In a foam dart blaster's sliding carriage, this block joins a removable 16 mm barrel to a plunger tube of 34.9 mm bore, 28 mm below it, and turns the tube's air (0.7 bar) up behind the dart. Measure ahead of its rear face and down from the barrel's axis. A fixed pusher enters from behind, with two O-rings (10 × 1.8 on 10.1 mm grooves) at 4.4 and 8.4 mm and a slim nose up to 18 mm. The barrel starts at 21 mm, and an O-ring (15.6 × 1.78) seals it at 25.5 mm. The magazine well has a tongue 10 mm wide, 9 mm long and 35 mm high, from 11 mm down, for two 2.9 mm screws at 4.75 mm, 23 and 40 mm down. A 5.9 mm link pin pushes with up to 310 N at 18 mm, 40.5 mm down, between links 42 mm apart. Two 12.7 × 3.18 mm bars, 38 mm apart and centred 7 mm down, guide it. The 13 mm dart must not slide out. 200 a year.

Most of this block is bores that must be round and tight, so it is printed in PLA on its rear face with the bores upright and thick walls. The breech and the pin's hole are then reamed.

The breech is 13.0 mm, which squeezes the pusher's rings by 19%, and it opens to 15 mm at the rear to spare them. Ahead of the rings a 10 mm wide port lets the air up into a 14 mm chamber. Three pips there leave a 12.2 mm circle, which grips the 13 mm dart lightly.

The barrel's socket is 16.2 mm with a ring groove, and a tilted boss takes an M4 brass insert for a thumb screw, so the barrel comes out by hand. Below it a 34.7 mm spigot, 14 mm long and grooved for glue, carries the tube.

Ears reach round the bars with 0.3 mm of play. The pin's hole runs through the full 41 mm width, so 310 N is little more than 1 MPa on the plastic.

CAD program (CadQuery, mm):

```python
"""Turnaround. x runs forward, with the block's rear face at x = 134; y rises from the barrel's axis,
so what lies below it is negative; z = 0 is the middle plane."""

import cadquery as cq

PLAY = 0.3  # sliding clearance of printed faces
PUSH = 0.2  # clearance of a push fit, on the diameter
SIDE = 19
PLATE = 25.6
WELL = 12.5
TURN = 20.5
SCREW_CLEAR = 3.2
SCREW_SINK = 6.2
HEAD_DEPTH = 2.4
THUMB_INSERT = (5.6, 4)
MELT = 1
BARREL_D = 16
BARREL_X = 155
TUBE_BORE = 34.9
TUBE_Y = -28
BAR_W = 12.7
BAR_T = 3.18
BAR_Y = -7
CRANK_PIN = (38, -40.5)
LINK_L = 114
SLIDE_PIN = (CRANK_PIN[0] + LINK_L, CRANK_PIN[1])
PIN_HOLE = 6
TURN_X, TURN_FRONT, TURN_BOTTOM, TURN_TOP, COLLAR_TO, SPIGOT_TO = 134, 164, -49.5, 11, 177, 178
PORT_X, PORT_TO, PORT_W, BREECH_D = 146.3, 154.6, 10, 13  # the pusher's rings seal in the breech, behind the port
CHAMBER_D = 14  # from the port to the barrel: as the lever shuts, the tube draws its air round the dart
PIP_X, PIP_R, PIP_H = 153.4, 1.5, 0.9
BARREL_RING_X = 159.5
THUMB_X, THUMB_TILT, THUMB_BOSS = 168, 28, 14.5
TONGUE_TO, TONGUE_Y, TONGUE_HALF, WELL_SCREWS = 143, (-46, -11), 5, [(138.75, -23), (138.75, -40)]


def both_sides(half):
    """A section that is symmetric about the middle plane."""
    return half + [(-z, y) for z, y in reversed(half)]


def across(x):
    """The plane of a cross-section at x."""
    return cq.Workplane(cq.Plane((x, 0, 0), (0, 0, -1), (1, 0, 0)))


def discs(centres, d, z0, z1):
    """Round pins across the block from z0 to z1."""
    return cq.Workplane("XY", origin=(0, 0, z0)).pushPoints(centres).circle(d / 2).extrude(z1 - z0)


def turned(profile, y=0):
    """Revolves (x, radius) corners about a line along the barrel."""
    return cq.Workplane("XY", origin=(0, y, 0)).polyline(profile).close().revolve(360, (0, 0, 0), (1, 0, 0))


THUMB_FRAME = cq.Plane(cq.Location((THUMB_X, 0, 0), (-THUMB_TILT, 0, 0)))

# Corners of half the section, each with its radius
half = [(TURN, TURN_BOTTOM, 7), (TURN, -18.5, 0), (PLATE, -18.5, 1.5), (PLATE, 2, 2.5), (WELL, 2, 2), (WELL, TURN_TOP, 5)]
corners = both_sides([(z, y) for z, y, _ in half])
section = cq.Sketch().polygon(corners + corners[:1])
for z, y, radius in half:
    if radius:
        for side in (z, -z):
            section = section.vertices(cq.selectors.NearestToPointSelector((side, y, 0))).fillet(radius).reset()
block = across(TURN_X).placeSketch(section).extrude(TURN_FRONT - TURN_X)

collar = (
    across(TURN_FRONT)
    .circle(TURN_TOP - 0.2)
    .extrude(COLLAR_TO - TURN_FRONT)
    .faces(">X")
    .edges()
    .chamfer(1.5)
    .cut(across(TURN_FRONT).center(0, -13).rect(40, 14).extrude(COLLAR_TO - TURN_FRONT))
)
block = block.union(collar)

r = TUBE_BORE / 2 - 0.1
glue_grooves = [corner for x in (167.5, 171.5) for corner in ((x - 0.7, r), (x, r - 0.6), (x + 0.7, r))]
block = block.union(
    turned([(TURN_FRONT, 0), (TURN_FRONT, r), *glue_grooves, (SPIGOT_TO - 1, r), (SPIGOT_TO, r - 1), (SPIGOT_TO, 0)], TUBE_Y)
)

block = block.union(cq.Workplane(THUMB_FRAME).center(-1, 0).rect(13, 11).extrude(THUMB_BOSS))
# M4 heat-set insert; a floor keeps its melt out of the barrel's socket
block = block.copyWorkplane(cq.Workplane(THUMB_FRAME).workplane(offset=THUMB_BOSS)).cboreHole(
    4.4, THUMB_INSERT[0], THUMB_INSERT[1] + MELT, THUMB_BOSS
)

bar_ways = (
    across(TURN_X)
    .pushPoints([(SIDE + BAR_T / 2, BAR_Y), (-SIDE - BAR_T / 2, BAR_Y)])
    .rect(BAR_T + 2 * PLAY, BAR_W + 2 * PLAY)
    .extrude(TURN_FRONT - TURN_X)
)
block = block.cut(bar_ways)

# Breech, chamber, barrel socket with its ring groove, and the air port that turns up from the tube
breech, chamber, socket = BREECH_D / 2, CHAMBER_D / 2, BARREL_D / 2 + 0.1
block = block.cut(
    turned([(TURN_X, 0), (TURN_X, breech + 1), (TURN_X + 2, breech), (PORT_X, breech), (PORT_X, chamber),
            (BARREL_X, chamber), (BARREL_X, socket), (BARREL_RING_X - 1.2, socket),
            (BARREL_RING_X - 1.2, 9.4), (BARREL_RING_X + 0.6, 9.4), (BARREL_RING_X + 1.8, socket), (COLLAR_TO, socket), (COLLAR_TO, 0)])
)
port = both_sides([(PORT_W / 2, PORT_X), (PORT_W / 2, PORT_TO - 4.3), (0.7, PORT_TO)])
block = block.cut(cq.Workplane("XZ").polyline([(x, z) for z, x in port]).close().extrude(-TUBE_Y))
block = block.cut(across(PORT_X).center(0, TUBE_Y).circle((PORT_W + 1) / 2).extrude(SPIGOT_TO - PORT_X))

# three pips keep the dart from sliding out
block = block.union(across(PIP_X).polarArray(chamber + PIP_R - PIP_H, 90, 360, 3).sphere(PIP_R))

# Socket for the well's tongue, which two screws from the far side draw against its wall
tongue_socket = cq.Workplane("XY", origin=(TURN_X, TONGUE_Y[0] - PUSH / 2, -TONGUE_HALF)).box(
    TONGUE_TO + PLAY - TURN_X, TONGUE_Y[1] - TONGUE_Y[0] + PUSH, 2 * TONGUE_HALF + PUSH, centered=False
)
block = (
    block.cut(tongue_socket)
    .cut(discs(WELL_SCREWS, SCREW_CLEAR, -TURN, TONGUE_HALF + 3.5))
    .cut(discs(WELL_SCREWS, SCREW_SINK, -TURN, HEAD_DEPTH - TURN))
    .cut(discs([SLIDE_PIN], PIN_HOLE, -TURN, TURN))
)

result = block
```
